This gear sits at the lower end of the upright shaft that turns a robot's sensor head. Measure downward from the lower face of the shaft's 7 mm collar.

- Shaft below the collar: 4.97 mm across, 10.5 mm long. It has a flat, 4.5 mm over the shaft and 5 mm long, centred at 7 mm.
- Driving pinion: 16 teeth, module 0.5, 20°, profile shift +0.3, thinned by 0.06 mm, on 16 mm centres. Its teeth lie from 0 to 3.5 mm, and its 7 mm hub goes on to 7.5 mm.
- Ratio 3:1.
- The turret's frame begins 0.5 mm above the collar's face. Wheel motors end 26 mm from the axis on two sides.
- Torque up to 0.2 N m either way, at 17 rpm.
- The head may have 1° of play at most.
- Yearly need: 20, one per robot.

Three times 16 teeth makes 48, and the shift of −0.3 balances the pinion's, so the centres stay at 16 mm. The tip diameter is 24.7 mm, well inside the motors.

I thin these teeth by 0.06 mm as well. Together that is 0.12 mm of play on a 12 mm radius, or 0.6° at the head.

It is brass, turned and reamed in one chucking, then hobbed on its bore so that the teeth run true to the shaft. 0.2 N m makes 17 N at the teeth, light work for a 3.5 mm face.

The top face is flat and stops on the collar, which sets the height and stays clear of the frame. The hub therefore hangs below: 14 mm across and 7 mm long, smaller than the root circle, so the hob clears it. Its 4.5 mm wall gives an M3 set screw nine threads, at mid-hub, on the middle of the flat.

CAD program (build123d, mm):

```python
"""Turret gear. It stops on the shaft's collar; its hub hangs below the teeth, with an M3 set screw.

z points up from the lower face of the teeth, so the collar's lower face lies at z = 3.5.
"""

import math
from build123d import *

UP = (Align.CENTER, Align.CENTER, Align.MIN)
DOWN = (Align.CENTER, Align.CENTER, Align.MAX)
MODULE = 0.5
GEAR_TEETH = 48
TOOTH_SHIFT = 0.3
BACKLASH = 0.06
TEETH_W = 3.5
GEAR_HUB_D, GEAR_HUB, GEAR_SCREW = 14, 7, -3.5
SHAFT_D = 5


def polar(r, angle):
    return r * math.cos(math.radians(angle)), r * math.sin(math.radians(angle))


def tip_radius(teeth, shift):
    return MODULE * (teeth / 2 + 1 + shift)


def tooth_outline(teeth, shift):
    """Involute teeth of 20 degrees, one of them on +x."""
    pressure = math.radians(20)
    pitch_r, tip = MODULE * teeth / 2, tip_radius(teeth, shift)
    base, root = pitch_r * math.cos(pressure), tip - 2.25 * MODULE
    involute = lambda a: math.tan(a) - a
    thick = MODULE * (math.pi / 2 + 2 * shift * math.tan(pressure)) - BACKLASH
    half = lambda r: math.degrees(thick / 2 / pitch_r + involute(pressure) - involute(math.acos(min(base / r, 1))))
    start = max(base, root + 0.05)
    radii = (start, (start + tip) / 2, tip)
    with BuildSketch() as outline:
        with BuildLine():
            for k in range(teeth):
                turn, after = 360 * k / teeth, 360 * (k + 1) / teeth
                rise, fall = [polar(r, turn - half(r)) for r in radii], [polar(r, turn + half(r)) for r in radii[::-1]]
                ThreePointArc(*rise)
                Line(rise[-1], fall[0])
                ThreePointArc(*fall)
                Polyline(fall[-1], polar(root, turn + half(start)), polar(root, after - half(start)), polar(start, after - half(start)))
        make_face()
    return outline.sketch


with BuildPart() as gear:
    extrude(tooth_outline(GEAR_TEETH, -TOOTH_SHIFT), amount=TEETH_W, dir=(0, 0, 1))
    Cylinder(GEAR_HUB_D / 2, GEAR_HUB, align=DOWN)
    Hole(SHAFT_D / 2)
    with Locations(Location((0, 0, GEAR_SCREW), (0, 90, 0))):
        Cylinder(1.5, GEAR_HUB_D, align=UP, mode=Mode.SUBTRACT)

result = gear.part
```
